We need an end piece for a padded calf roller. It closes the padding and is also the roller's bearing. Each roller has two alike, which makes 600 a year.

Datum: the end of the roller's PVC core tube, positive outward. The core has a 46 mm bore that varies a little. The padding also ends at 0; it is 150 mm across with a 15 mm rounded edge, and its vinyl cover is tucked in under your part. A fixed, painted 40 mm steel bar runs through. A washer or collar, up to 56 mm across, stops your part at 3.5. On one side a screw head stands out to 12. It must be hidden by a metal disc, 116 mm across and 1.5 thick, with a notch 10 wide and 2 deep in its edge, that can be taken off for service without tools of its own.

The roller turns slowly under up to 400 N, all of which may come on one end. Sweat and disinfectant.

One piece has to grip the core, run on the bar and hold a disc, so I mould it in PA6, which also runs dry on paint. At 600 a year a single tool for both ends pays.

A 20 mm spigot enters the core. Twelve tapered crush ribs bring it to 46.6 mm at the root, 0.6 tight in the 46 mm bore, and take up its scatter. The 40.6 mm bore leaves play for paint. Over 23 mm of length, 400 N presses with only 0.4 MPa.

The 3 mm floor ends 0.5 mm short of the washer. From there the wall rises to a ledge at 16 mm, 4 mm above the screw head. The disc rests on the ledge and snaps behind a bead that overlaps it by 0.4 mm all round, but for one gap. The ledge reaches 5 mm in beneath the disc, whose notch is only 2 mm deep, so on an unbroken ledge a screwdriver would land 3 mm short of the inner edge. A gap 12 mm wide therefore goes through the ledge under the notch, and 2.5 mm past the disc's edge into the rim. There a 1 mm blade can lean out by 45°, reach under the disc and lever on the rim; against an uncut bead it could lean by only 16°. The disc goes in with its notch over the gap, and a blade in the notch turns it back if it creeps round. The ledge's inner 1 mm stays, so the screw head is still hidden. The gap lets a little wet through to the tucked cover. At the end without a disc it stays an open hole, 12 by 6 mm, where the cover shows and more wet gets in. The tool's two halves meet in it, so it needs no slide.

The rim is 128 mm across, so it covers the padding's flat end and the tucked cover. Walls are mostly 2 to 3 mm, with draft. The ledge thins to 1.7 mm, and the rim beside the disc is 5.4 mm thick, where it may show a sink mark.

The part in OpenSCAD (millimetres):

```openscad
// Roller dish. Crush ribs on its spigot take up the scatter of the core's bore.

$fn = 192;

PLAY = 0.3;
BAR_D = 40;
DISH_D = 128;
DISH_H = 19;
DISH_WALL = 3;
DISH_FLOOR = 86;
DISH_SPIGOT = 20;
DISC_D = 116;
DISC_T = 1.5;
// the disc snaps in behind a bead, clear of the bar's screw, and is prised out at its notch, over a gap in the ledge
DISH_RIBS = 12;
DISH_LEDGE = 16;
BARB = 0.4;
CORE_D = 50;
CORE_WALL = 2;
// the gap runs on into the rim, so that a screwdriver can lean out and reach under the disc
GAP_W = 12;
GAP_L = 6.5;

eps = 0.01;

function unit(v) = v / norm(v);

// The arc that rounds corner p, between its neighbours a and b, with radius r
function fillet(a, p, b, r, steps = 16) =
    let (
        u = unit(a - p),
        v = unit(b - p),
        half = acos(u * v) / 2,
        centre = p + unit(u + v) * r / sin(half),
        start = p + u * r / tan(half) - centre,
        from = atan2(start[1], start[0]),
        sweep = -sign(cross(u, v)) * (180 - 2 * half)
    )
    [for (i = [0:steps])
        let (t = from + sweep * i / steps)
        centre + r * [cos(t), sin(t)]];

// A piece revolved about z from [diameter, z] or [diameter, z, corner radius] points.
module turned(points) {
    n = len(points);
    corners = [for (p = points) [p[0] / 2, p[1]]];
    rotate_extrude()
        polygon([for (i = [0:n - 1])
            each len(points[i]) > 2
                ? fillet(corners[(i + n - 1) % n], corners[i], corners[(i + 1) % n], points[i][2])
                : [corners[i]]]);
}

seat = CORE_D - 2 * CORE_WALL - PLAY;
bore = BAR_D + 0.6;
ledge = DISH_LEDGE;
bead = DISH_LEDGE + DISC_T;

module dish() {
    turned([
        [bore + 0.5, -DISH_SPIGOT],
        [seat - 0.4, -DISH_SPIGOT],
        [seat, 0],
        [DISH_FLOOR + 2, 0],
        [DISC_D - 8, ledge - 2.4, 3],
        [DISH_D - 6.4, ledge - 1.2, 1.5],
        [DISH_D - 6, 0],
        [DISH_D, 0],
        [DISH_D - 1, DISH_H, 3],
        [DISC_D + 0.6, DISH_H],
        [DISC_D - 2 * BARB, bead + 0.4],
        [DISC_D + 0.3, bead - 0.1],
        [DISC_D + 0.3, ledge],
        [DISC_D - 10, ledge],
        [DISH_FLOOR, DISH_WALL, 3],
        [bore, DISH_WALL],
    ]);
}

module ribs() {
    for (i = [0:DISH_RIBS - 1])
        rotate([0, 0, i * 360 / DISH_RIBS])
            translate([seat / 2 - 0.6, 0, -DISH_SPIGOT])
                cylinder(h = DISH_SPIGOT + eps, r1 = 0.7, r2 = 1.05);
}

// it starts 4 inside the disc's edge, and narrows downward for draft
module gap() {
    depth = 8;
    draft = 2 * depth * tan(3);
    translate([DISC_D / 2 - 4 + GAP_L / 2, 0, DISH_H + 1])
        rotate([180, 0, 0])
            linear_extrude(height = depth, scale = [1 - draft / GAP_L, 1 - draft / GAP_W])
                square([GAP_L, GAP_W], center = true);
}

difference() {
    union() {
        dish();
        ribs();
    }
    gap();
}
```
